- Carries the robot's data: payload, reach, mass, supply voltage, air pressure and service points.
- It goes on the flat, painted back of a steel column, 260 mm wide.
- Above the column's foot, the face is free from 515 to 995 mm. A grease pump sits below that and a service hatch above.
- People must be able to read it standing at the machine, and wipe it clean of oil.
- The column's inside holds a moving weight, so nothing may reach through the wall.
- No load. It has to stay put for the robot's life.
- 60 a year.

A thin metal plate outlasts a printed film where oily rags wipe it every week. I use 1 mm aluminium 5052, laser-cut and anodised black. A blank plate would carry none of the robot's data, so the text is laser-marked into the anodising, light on black, where a rag can't rub it off as it would ink. Five lines give payload, reach, mass, supply voltage and air pressure. Two more name the service points: the grease pump below the plate, and the chains behind the hatch above it. The wording stands in the program; the marking has no depth worth drawing.

The capitals are 8 mm high. Someone standing at the machine looks down at the plate at about 45 degrees, from about 1 m, and letters should look at least 1/200 of that distance high, or 5 mm. At that slant 5 mm letters would look only 3.5 mm high; 8 mm ones look 5.7.

At 170 × 190 mm there is room for this text, which takes about 130 × 128 mm, and the plate sits between pump and hatch with plenty of margin at the sides. The corners are rounded to 4 mm and the front edge is broken by 0.4 mm, because a cloth or a hand will run over it.

There are no screw holes. The plate is glued to the paint over its whole back, so the column wall needs no drilling and nothing can touch the weight behind it. A flat 1 mm sheet weighs under 0.1 kg, so the glue has almost nothing to hold.

The model, in FreeCAD:

```python
"""Rating plate. The origin is the middle of its glued back, 620 mm above the column's foot; y runs up, z out from the wall."""

import FreeCAD as App
import Part
from FreeCAD import Vector

EDGE = 0.4  # the front outline is broken by so much
PLATE_W = 170
PLATE_H = 190
PLATE_T = 1

# Laser-marked into the front's anodising, after it is dyed and sealed: plain capitals 8 high, 20 from line to line, centred on the plate.
#   PAYLOAD 200 kg
#   REACH 1900 mm
#   MASS 1100 kg
#   SUPPLY 220 V
#   AIR 0.55 MPa
#   GREASE: PUMP BELOW
#   CHAINS: HATCH ABOVE


def break_edges(plate, *faces):
    """Returns the plate with its outline broken, on its lowest face (0), its highest (-1) or both."""
    flats = sorted(
        [f for f in plate.Faces if f.BoundBox.ZLength < 1e-3],
        key=lambda f: f.CenterOfMass.z,
    )
    return plate.makeChamfer(EDGE, [edge for k in faces for edge in flats[k].OuterWire.Edges])


plate = Part.makeBox(PLATE_W, PLATE_H, PLATE_T, Vector(-PLATE_W / 2, -PLATE_H / 2, 0))
corners = [e for e in plate.Edges if abs(e.CenterOfMass.z - PLATE_T / 2) < 1e-3]
plate = plate.makeFillet(4, corners)
plate = break_edges(plate, -1)

result = plate
Part.show(result)
```
